Needed: 3,000 worms a year for a hand-operated valve gearbox. Each drives a 32-tooth ductile iron sector, cut for a right-hand worm, module 2 with 25° pressure angle, whose axis crosses 44 mm away. The sector must never drive the worm back. The worm sits on a 12 mm shaft, fixed by a 4 mm cross pin 20 mm from the worm's middle, and runs between two lined bush flanges 52 mm apart, 20 mm across. The handwheel puts in up to 16 N·m. End thrust is 1.7 kN in normal closing and 4.8 kN when someone heaves against a stop. It works in grease, rarely, after years at rest.

To hold the load by friction alone the lead angle must be small. A single start on a 24 mm pitch diameter gives 4.76°, which holds down to a friction coefficient of about 0.075.

The material is C45, turned and thread cut, then induction hardened and ground, so that the harder worm runs against the iron gear. The thread is 28 mm across and 28 mm long. Its root is 19 mm in diameter, which leaves 3.5 mm of wall over the shaft.

On each side a plain 18.5 mm collar lies just under the thread root, so the cutting tool runs out freely. One collar takes the cross pin, clear of the teeth.

The collars also carry the thrust to the bush flanges. The length is 51.8 mm, which leaves 0.2 mm of end float.

CAD program (CadQuery, mm):

```python
"""Worm."""

import math
import cadquery as cq

MODULE = 2
PRESSURE = 25
WORM_PITCH_D = 24
LEAD = math.pi * MODULE
WORM_L, THREAD_L, WORM_COLLAR, WORM_PIN_X, PIN_D = 51.8, 28, 18.5, 20, 4
WORM_R, WORM_ROOT_R = WORM_PITCH_D / 2 + MODULE, WORM_PITCH_D / 2 - 1.25 * MODULE
WORM_GAP = LEAD / 2 - 2.5 * MODULE * math.tan(math.radians(PRESSURE))  # at the root
SHAFT_D = 12


def slope(height, angle):
    return height * math.tan(math.radians(angle))


def worm_profile():
    side = [
        (WORM_R, THREAD_L / 2 - 2),
        (WORM_COLLAR / 2, THREAD_L / 2 + 1),
        (WORM_COLLAR / 2, WORM_L / 2 - 0.5),
        (WORM_COLLAR / 2 - 0.5, WORM_L / 2),
    ]
    return [(r, -z) for r, z in reversed(side)] + side


wide = WORM_GAP / 2 + slope(WORM_R + 0.5 - WORM_ROOT_R, PRESSURE)
helix = cq.Workplane(obj=cq.Wire.makeHelix(LEAD, LEAD, WORM_ROOT_R))
groove = (
    cq.Workplane("XZ")
    .polyline([
        (WORM_ROOT_R, -WORM_GAP / 2),
        (WORM_R + 0.5, -wide),
        (WORM_R + 0.5, wide),
        (WORM_ROOT_R, WORM_GAP / 2),
    ])
    .close()
    .sweep(helix, isFrenet=True)
)

worm = (
    cq.Workplane("XZ")
    .polyline([(SHAFT_D / 2, -WORM_L / 2), *worm_profile(), (SHAFT_D / 2, WORM_L / 2)])
    .close()
    .revolve(360, (0, 0, 0), (0, 1, 0))
)
for turn in range(-3, 3):
    worm = worm.cut(groove.translate((0, 0, (turn + 0.25) * LEAD)))

pin_hole = (
    cq.Workplane("YZ", origin=(0, 0, WORM_PIN_X))
    .circle(PIN_D / 2)
    .extrude(WORM_COLLAR, both=True)
)

result = worm.cut(pin_hole)
```
